Two such plates form a rocking bogie that carries two wheels, 85 mm in diameter and 70 wide, on 20 mm axles at the end of a stacker's leg. The bogie turns on a 16 mm pin in bronze bushes, 18 mm outside and 12 long, and the pin carries up to 10.7 kN. From the pin's centre, the leg's end face is 100 mm away and has a slot 34.2 mm high, centred on the pin's height, whose floor is at 116 mm. The bogie must come to rest in that slot at 6 degrees either way. Both plates and the wheels fit in a width of 114.3 mm. It runs on dusty floors, and 800 plates are needed a year.

The plate is a short beam with a tail. Its outline is plasma-cut from 12.7 mm S355, without the holes. A reamer only follows the hole it finds, so the holes for bush and axles are drilled from solid and reamed in one clamping, and the three line up from plate to plate.

The axles are 105 mm apart. That leaves 20 mm between the wheels and keeps their rims 5 mm short of the leg. The body is 34 mm high. Each plate takes half the load, so the moment at the pin is 2,675 N x 52.5 mm = 140 N m, and the section beside the bush hole sees 67 MPa.

Beyond 75 mm the plate tapers to a tail 12 mm high with a round end at 112 mm, 4 mm short of the slot's floor. It touches the slot at 6 degrees. Both ends have the tail, so the bogie goes in either way round. Small chamfers lead in the bush and the axles.

CAD program (CadQuery, mm):

```python
"""Bogie plate."""

import cadquery as cq

T13 = 12.7
LEAD_IN = 0.8

BOGIE_SPAN = 105
BOGIE_HALF = 75
BOGIE_H = 34
TAIL_ROOT = 95
TAIL_REACH = 112
TAIL_H = 12
AXLE_D = 20
BUSH_D = 18


def symmetric(*right):
    """An outline from its right half."""
    return [*right, *((-x, y) for x, y in reversed(right))]


# either tail stops the rocking, so the bogie goes in both ways round
tails = cq.Workplane("XY").slot2D(2 * TAIL_REACH, TAIL_H).extrude(T13)

plate = (
    cq.Workplane("XY")
    .polyline(symmetric((BOGIE_HALF, -BOGIE_H / 2), (TAIL_ROOT, -TAIL_H / 2), (TAIL_ROOT, TAIL_H / 2), (BOGIE_HALF, BOGIE_H / 2)))
    .close()
    .extrude(T13)
    .union(tails)
    .faces(">Z")
    .workplane(origin=(0, 0, 0))
    .hole(BUSH_D)
    .pushPoints([(-BOGIE_SPAN / 2, 0), (BOGIE_SPAN / 2, 0)])
    .hole(AXLE_D)
)

# Chamfers the mouths of the bores
plate = plate.edges("%CIRCLE").filter(lambda e: e.IsClosed()).chamfer(LEAD_IN)

result = plate
```
